Inside a robot's elbow, a sleeved cable bundle 10.5 mm thick comes out of a turning tube and must lie round the tube's axis in about three loose turns, which wind and unwind as the tube turns ±270°. Design the body that turns with the tube and carries the inner end of this coil. Distances count outward from the tube's end. The tube is 17.9 mm across and free for 25 mm inboard; a bush 21.3 mm across covers its last 2.4 mm and stands 1.6 mm proud. A fixed plate at 10 to 12 mm has a 36 mm slot round the axis, and the coil lies beyond it. The housing wall comes as close as 52 mm within 27 mm of the axis, and slants in to 45 mm at 35 mm from it; a side wall stands 36 mm from the axis. The bundle should bend no tighter than 20 mm and must not chafe. We build 1,000 a year.

A 32 mm barrel gives the tightly wound bundle a radius of 16 + 5.25 = 21 mm, and passes the fixed slot with at least 2 mm to spare. An 8.5 mm long hub slides on the tube and is held by an M4 set screw. Beyond it the bore opens to 27 mm, which clears the bush and gives the bundle room to turn outward.

The bundle leaves through a window 21 mm long, twice its thickness, and is tied through a 6 mm hole beside it. The window leaves more than half of the 2.5 mm wall standing. A 54 mm flange at the far end keeps one tight layer, which reaches 53 mm, off the housing. A coil takes one thickness more than it has turns: three turns need 42 mm and, fully wound, 3.75 turns need 50 mm, but plate and flange stand only 36 mm apart. That holds 2.4 turns, so about 1.3 must ride up on the others when fully wound, and the bundle must be cut long enough for these wider turns.

The flange does not hold the rest of the coil. Turns that ride up reach 74 mm, or 37 mm from the axis, so the side wall at 36 mm would pinch them against the barrel. Unwound to 2.25 turns, the coil opens to a radius of at least 21.25 × 3.75 / 2.25 = 35 mm, so it passes the flange and rubs on the housing. The slanting wall leaves no room for a flange that wide. So two changes are asked of the housing's designer; the housing still lacks both, and they must be made before the drum is. The side wall goes back by 3 mm, to 39 mm, along the coil, with rounded edges: the turns need 37 mm, the lining 0.5 mm and the scatter of a cast wall about 1 mm, which makes 38.5 mm. This leaves the wall at least 8.5 mm thick. The housing walls round the coil get a smooth lining of 0.5 mm self-adhesive UHMW polyethylene film, which keeps the sleeve off the bare casting. The drum ends at 50 mm, so its flange clears the film by 1.5 mm. The coil still rubs on the film, at the side wall too, as its outside opens to at least 35.4 + 5.25 = 41 mm when unwound, and a cycle test must show that sleeve and film last.

The part is turned from 6061 bar, milled, and tumbled so that no edge cuts the sleeve. Near the tie the bundle may still bend to a radius between 8 and 18 mm, which needs a cycle test.

The part in build123d (millimetres):

```python
"""Harness drum. The tube's end lies at z = -20, and outward is toward -z."""

import math
from collections import namedtuple
from dataclasses import dataclass
from build123d import *

LEAD_IN = 0.4
SLIP = 0.04
TIGHT = 0.01
SNUG = 0.007
PITCH = {2.5: 0.45, 3: 0.5, 4: 0.7, 5: 0.8, 6: 1, 8: 1.25, 10: 1.5, 12: 1}  # M12 x 1 is the panel thread
BALL_BEARINGS = {"684": (4, 9, 4), "688": (8, 16, 5), "695": (5, 13, 4), "698": (8, 19, 6), "6805": (25, 37, 7), "6806": (30, 42, 7), "6808": (40, 52, 7)}
Hole = namedtuple("Hole", "kind plane points d depth through above", defaults=(False, 0))
Pocket = namedtuple("Pocket", "plane at w h r depth above", defaults=(0,))
Groove = namedtuple("Groove", "plane pcd w half depth")  # an arc with round ends, half degrees to each side of the plane's x; 180 is a ring
Turned = namedtuple("Turned", "start outer inner", defaults=((),))
CENTRE = ((0, 0),)


def circle_of(pcd, count, start=0):
    return tuple((pcd / 2 * math.cos(a), pcd / 2 * math.sin(a)) for a in (math.radians(start + 360 * k / count) for k in range(count)))


def radial(r, angle, z=0):
    """The plane r out from the z axis that looks outward."""
    return Plane(Rot(0, 0, angle) * Plane((r, 0, z), (0, 1, 0), (1, 0, 0)).location)


@dataclass(frozen=True)
class Motor:
    """A frameless motor with brake and encoder. z = 0 is its housing's front face, and it lies below that.

    The rear bearing locates the rotor both ways: its outer ring lies between the end shield's lip and the brake's spigot,
    its inner ring between a shoulder and a retaining ring. The front bearing floats against a wave washer.
    """
    name: str
    stator_d: float
    stack: float
    winding: float  # height of the end turns
    stack_top: float
    rotor_d: float
    rotor_bore: float
    bearing: str
    bearing_top: float
    bearing_gap: float  # from the stack to the rear bearing
    wave: tuple  # the washer's thickness and waves
    groove: tuple  # for the retaining ring: diameter, width
    seal_d: float
    brake_d: float
    brake_l: float
    brake_pcd: float
    brake_m: float
    brake_torque: float
    torque: float
    amps: float
    grams: tuple  # stator, rotor, brake, encoder

    journal = property(lambda m: BALL_BEARINGS[m.bearing][0])
    bearing_d = property(lambda m: BALL_BEARINGS[m.bearing][1])
    bearing_w = property(lambda m: BALL_BEARINGS[m.bearing][2])
    seat_d = property(lambda m: m.journal + (TIGHT if m.journal > 10 else SNUG))
    collar_d = property(lambda m: max(m.rotor_bore + 2, m.bearing_d - 2))  # stops the magnets, and shields them from the front bearing's grease
    hub_d = property(lambda m: m.journal - 1)  # the shaft ends, which carry a flat
    stub_d = property(lambda m: m.journal - 3)  # a hollow shaft's front end; the wave generator is pressed on it, up to a ground shoulder
    stack_end = property(lambda m: m.stack_top - m.stack)
    rear_bearing = property(lambda m: m.stack_end - m.bearing_gap - m.bearing_w)
    shield = property(lambda m: m.stack_end - 7.5)
    shield_top = property(lambda m: m.rear_bearing + m.bearing_w + SHIELD_LIP)
    brake = property(lambda m: min(m.shield - SHIELD_T, m.rear_bearing - 1.5))
    encoder = property(lambda m: m.brake - m.brake_l)
    back = property(lambda m: m.encoder - ENCODER_L)
    brake_points = property(lambda m: circle_of(m.brake_pcd, 3, 60))
    # Mouths of the three sockets, which all look along +x
    power_socket = property(lambda m: (m.stator_d / 2 + 7, 0, m.shield + 5))
    brake_socket = property(lambda m: (m.brake_d / 2 + 3, 0, m.encoder + 4))
    encoder_socket = property(lambda m: (m.brake_d / 2 + 2, 0, m.back + 4))


SHIELD_T = 5.5
SHIELD_LIP = 1
ENCODER_L = 8
POWER_BLOCK = 9
MOTOR_50 = Motor("50", 50, 14, 4.5, -17.5, 36, 30, "6805", -5, 6.5, (0.45, 5), (24, 0.7), 32, 50, 12, 43, 3, 0.6, 0.54, 1.6, (105, 30, 130, 30))


@dataclass(frozen=True)
class Drive:
    """A hollow strain-wave cartridge. z = 0 is its output face."""
    name: str
    gear: str
    ratio: int
    motor: Motor
    bearing_d: float  # crossed roller bearing
    ring_d: float  # its inner ring, which is the output
    ring_w: float
    tube_d: float
    out_pcd: float
    out_m: int
    out_l: int
    cup_d: float  # flexspline
    cup_l: float
    cup_pcd: float
    cup_m: int
    spline_d: float  # circular spline
    spline_w: float
    seal_floor: float  # of the tube seal in the wave generator, over the motor's face; the generator's seat reaches up to it
    tie_pcd: float  # the screws that draw the cartridge together
    tie_m: int
    tie_l: int
    body_d: float  # gear housing
    flange_d: float
    flange_t: float
    flange_pcd: float
    flange_m: int
    flange_l: int
    seat: float  # from the output face to the fixed link's face
    seal_d: float
    seal_w: float
    wall: float  # of the moving link, under its screws
    oil: tuple  # the drain port and the level port: angle, z
    rated: float
    peak: float
    grams: tuple  # output bearing, gear set
    stop: tuple = ()  # length of the lug; width of a buffer, and its length between centres
    cup_screw: str = "Screw"
    tail: float = 3  # of the cable tube, behind the encoder
    dip_way: bool = False  # the second oil port draws from behind the circular spline
    air_room: tuple = ()  # a ring groove in the motor's face: diameter, width, depth

    motor_z = property(lambda d: -d.ring_w - d.cup_l)
    skirt = property(lambda d: d.motor_z + d.motor.shield + POWER_BLOCK + 4)  # the gear housing sleeves the motor down to its socket
    slip = property(lambda d: 2 * SLIP if d.body_d > 80 else SLIP)
    track_d = property(lambda d: d.tube_d - 0.1)  # of the cable tube, under that seal
    earth_point = property(lambda d: (0, -(d.motor.brake_d + d.shield_d) / 4))
    outer_end = property(lambda d: -d.ring_w - 1.5)
    back = property(lambda d: d.motor_z + d.motor.back)
    out_points = property(lambda d: circle_of(d.out_pcd, 8, 22.5))
    out_dowel = property(lambda d: ((d.out_pcd / 2 + 2, 0),))
    cup_points = property(lambda d: circle_of(d.cup_pcd, 8))
    tie_points = property(lambda d: circle_of(d.tie_pcd, 8, 22.5))
    flange_points = property(lambda d: circle_of(d.flange_pcd, 8, 22.5))
    flange_dowel = property(lambda d: ((0, d.flange_pcd / 2),))
    shield_d = property(lambda d: d.spline_d - 3)
    shield_points = property(lambda d: circle_of(d.motor.stator_d + 7, 4, 45))
    tube_top = property(lambda d: d.wall + SCREW_RING_T)
    tube_bore = property(lambda d: d.tube_d - 2.5)
    heads = property(lambda d: d.flange_t + d.flange_m + 1.5 - d.seat)  # the moving link's ceiling over the flange screws
    housing_top = property(lambda d: max(d.outer_end + 8, d.flange_t - d.seat + 2))
    dip_points = property(lambda d: circle_of(d.tie_pcd, 1, d.oil[1][0]) * d.dip_way)
    stop_pcd = property(lambda d: d.body_d + LUG_END_D)
    lug_top = property(lambda d: d.heads + BUFFER_T - STOP_GAP)
    lug_half = property(lambda d: d.spanned((d.stop[0] + LUG_END_D) / 2))  # from the lug's middle to the centre of a hollow end

    def spanned(self, chord):
        """The angle that a chord spans on the circle of the stops."""
        return 2 * math.degrees(math.asin(chord / self.stop_pcd))


SCREW_RING_T = 3
LUG_END_D = 16
STOP_GAP = 0.7
BUFFER_T = 8
DRIVE_20 = Drive("20", "cup type 20-50", 50, MOTOR_50, bearing_d=70, ring_d=45, ring_w=14, tube_d=18, out_pcd=34, out_m=5, out_l=20, cup_d=51, cup_l=29, cup_pcd=26, cup_m=4,
                 spline_d=70, spline_w=7.5, seal_floor=12, tie_pcd=62, tie_m=3, tie_l=45, body_d=77, flange_d=95, flange_t=7, flange_pcd=86, flange_m=4, flange_l=16,
                 seat=16, seal_d=104, seal_w=5, wall=8, oil=((180, -24), (225, -24)), rated=20, peak=65, grams=(330, 280), tail=25.5, air_room=(48.5, 8, 9.5))
TIE_EYE_D, TIE_EYE = 6, 9  # the hole for the cable tie: its diameter, and how far its middle lies inboard of the flange
DRUM_D, DRUM_BORE, DRUM_FLANGE_D, DRUM_TOP, DRUM_HUB, DRUM_FLANGE, DRUM_TIP = 32, 27, 54, -9, -17.5, -68, -70
DRUM_WINDOW, DRUM_WINDOW_DEPTH, DRUM_TIE = 21, 13, 265


def ring_of(profile, plane=Plane.XY):
    """The solid that a profile of (radius, height) sweeps about the plane's normal."""
    outline = Wire.make_polygon([plane.from_local_coords((r, 0, z)) for r, z in profile])
    return Solid.revolve(Face(outline), 360, Axis(plane.origin, plane.z_dir))


def turn(profile, plane=Plane.XY, mode=Mode.ADD):
    """Revolves a profile of (radius, height) about the plane's normal."""
    with BuildSketch(Plane(plane.origin, plane.x_dir, -plane.y_dir)) as section:
        Polygon(*profile, align=None)
    revolve(section.sketch, Axis(plane.origin, plane.z_dir), mode=mode)


def flank(start, steps, way, lead=LEAD_IN):
    """One side of a turned piece as (radius, z), outside (way 1) or inside, with a lead-in on each edge that stands out."""
    points, z0 = [], start
    for k, (d, z1) in enumerate(steps):
        rise = [way * (d - steps[n][0]) / 2 if 0 <= n < len(steps) else lead for n in (k - 1, k + 1)]
        low, high = (min(max(r, 0), lead, (z1 - z0) / 2) * (d > 0) for r in rise)
        points += [(d / 2 - way * low, z0), (d / 2, z0 + low), (d / 2, z1 - high), (d / 2 - way * high, z1)]
        z0 = z1
    return [p for k, p in enumerate(points) if k == 0 or math.dist(p, points[k - 1]) > 1e-6]


def turn_steps(piece, lead=LEAD_IN):
    inner = piece.inner or ((0, piece.outer[-1][1]),)
    turn(flank(piece.start, piece.outer, 1, lead) + flank(piece.start, inner, -1, lead)[::-1])


def drilled_depth(hole):
    """How deep the drill's full diameter goes under a blind thread or reamed hole."""
    return hole.depth + (3 * PITCH[hole.d] if hole.kind == "tap" else 1)


def core_d(hole):
    return hole.d - (PITCH[hole.d] if hole.kind == "tap" else 0.2)


def machine(*features):
    """Cuts holes, pockets and grooves."""
    for f in features:
        if isinstance(f, Groove) and f.half == 180:
            tube(f.pcd + f.w, f.pcd - f.w, -f.depth, 0, f.plane, Mode.SUBTRACT)
            continue
        if isinstance(f, Groove):
            with BuildSketch(f.plane) as arc:
                SlotArc(Edge.make_circle(f.pcd / 2, start_angle=-f.half, end_angle=f.half), f.w)
            extrude(arc.sketch, f.depth, dir=-f.plane.z_dir, mode=Mode.SUBTRACT)
            continue
        if isinstance(f, Pocket):
            slab(f.w, f.h, -f.depth, f.above, f.at, f.r, f.plane, Mode.SUBTRACT)
            continue
        r = f.d / 2
        side = [(r + LEAD_IN, f.above + 0.01), (r + LEAD_IN, 0), (r, -LEAD_IN), (r, -f.depth)] if f.kind == "seat" else [(r, f.above), (r, -f.depth)]
        if f.kind in ("tap", "ream") and not f.through:
            side += [(core_d(f) / 2, -f.depth), (core_d(f) / 2, -drilled_depth(f))]
        cutter = ring_of([(0, side[0][1]), *side, (0, side[-1][1])])
        add([cutter.moved(f.plane.location * Pos(x, y)) for x, y in f.points], mode=Mode.SUBTRACT)


def slab(w, h, z0, z1, at=(0, 0), r=0, plane=Plane.XY, mode=Mode.ADD):
    """Extrudes a rectangle with corner radius r."""
    with BuildSketch(plane.offset(z0)) as outline:
        with Locations(at):
            RectangleRounded(w, h, r) if r else Rectangle(w, h)
    extrude(outline.sketch, z1 - z0, mode=mode)


DRUM = Turned(DRUM_TIP, ((DRUM_FLANGE_D, DRUM_FLANGE), (DRUM_D, DRUM_TOP)), ((DRUM_BORE, DRUM_HUB), (DRIVE_20.track_d + SLIP, DRUM_TOP)))
DRUM_CUT = Pocket(radial(DRUM_D / 2, 0, DRUM_FLANGE + 0.5 + DRUM_WINDOW / 2), (0, 0), DRUM_D + 14, DRUM_WINDOW, 6.5, DRUM_WINDOW_DEPTH)
DRUM_SCREW = radial(DRIVE_20.track_d / 2 + 6, 0, (DRUM_TOP + DRUM_HUB) / 2)
DRUM_HOLES = [Hole("tap", radial(DRUM_D / 2, 0, DRUM_SCREW.origin.Z), CENTRE, 4, (DRUM_D - DRIVE_20.tube_d) / 2 + 0.5, True),
              Hole("drill", radial(DRUM_D / 2, DRUM_TIE, DRUM_FLANGE + TIE_EYE), CENTRE, TIE_EYE_D, (DRUM_D - DRUM_BORE) / 2 + 0.5, True)]


def turned_piece(steps, *features, lead=LEAD_IN):
    with BuildPart() as piece:
        turn_steps(steps, lead)
        machine(*features)
    return piece.part


def tube(outside, inside, z0, z1, plane=Plane.XY, mode=Mode.ADD):
    turn(((inside / 2, z0), (outside / 2, z0), (outside / 2, z1), (inside / 2, z1)), plane, mode)


result = turned_piece(DRUM, DRUM_CUT, *DRUM_HOLES)
```
